The rear wall of a wooden jewelry box carries the lid's two hinges. Datum: the middle of the box's width, the wall's outer face, and the board it stands on.

- The box is 258 mm wide. The side walls' rebates take this wall's ends, leave 4 mm lips outside them and are 9 mm wide from the outer face.
- The rim is at 67 mm.
- Hinges are centred 86 mm left and right. Each leaf is 30 mm long and 1.4 thick, lies with its underside 1.25 mm below the rim, and reaches 9 mm in from the outer face.
- Each leaf has two 2 x 12 countersunk wood screws, 10 mm either side of its centre and 4.5 mm in from the outer face.
- Worst load: the open lid, pushed backward, puts 1.8 Nm on each hinge.
- Indoor use.
- 3,000 a year.

The hinge screws decide the material. Under 1.8 Nm a leaf levers on the wall's outer edge, 4.5 mm from its screws, so each of the two pulls with 1,780 / 4.5 / 2, about 200 N. I use mahogany with the grain along the wall, so the screws enter side grain.

It is planed strip sawn to 250 mm, which fills the width between the lips, 9 mm thick and 67 high. The mortises are 1.25 mm deep and run through the full thickness, so the router passes straight across. At 30.8 mm long they give the leaf 0.4 mm at each end. Pilot holes of 1.4 mm go 11.5 mm below the mortise; the screw enters 10.6. The long edges are rounded to 1 mm.

The part in FreeCAD (millimetres):

```python
"""Back wall. Here y = 0 is the middle of its thickness, and its outer face is at y = 4.5."""

import FreeCAD as App
import Part
from FreeCAD import Vector

CASE_W = 258
WALL_H = 67
BACK_WALL = 9
LIP = 4  # what a corner rebate leaves
EASE = 1
FIT = 0.4
BACK_L = CASE_W - 2 * LIP
LID_GAP = 0.5  # at the hinges, so that the lid shuts on its front rail and doesn't bind
HINGE_X = 86
HINGE_L = 30
KNUCKLE_R = 1.5
HINGE_PITCH = 20
PILOT_D = 1.4
HINGE_PILOT_DEPTH = 11.5
MORTISE_L, MORTISE_DEPTH = HINGE_L + 2 * FIT, KNUCKLE_R - LID_GAP / 2
HINGE_SCREWS = [(s * HINGE_X + t * HINGE_PITCH / 2, -BACK_WALL / 2) for s in (-1, 1) for t in (-1, 1)]  # y from the outer face; only x is used below


def strip(length, thickness, height, ease=EASE):
    """A straight strip on edge, along x."""
    box = Part.makeBox(length, thickness, height, Vector(-length / 2, -thickness / 2, 0))
    edges = [e for e in box.Edges if abs(e.tangentAt(e.FirstParameter).x) > 0.5]
    return box.makeFillet(ease, edges)


height = WALL_H
floor = height - MORTISE_DEPTH

mortises = [
    Part.makeBox(MORTISE_L, BACK_WALL + 2, MORTISE_DEPTH + 1, Vector(x - MORTISE_L / 2, -BACK_WALL / 2 - 1, floor))
    for x in (-HINGE_X, HINGE_X)
]
pilots = [
    Part.makeCylinder(PILOT_D / 2, HINGE_PILOT_DEPTH, Vector(x, 0, floor), Vector(0, 0, -1))
    for x, _ in HINGE_SCREWS
]

result = strip(BACK_L, BACK_WALL, height).cut(mortises).cut(pilots)
Part.show(result)
```
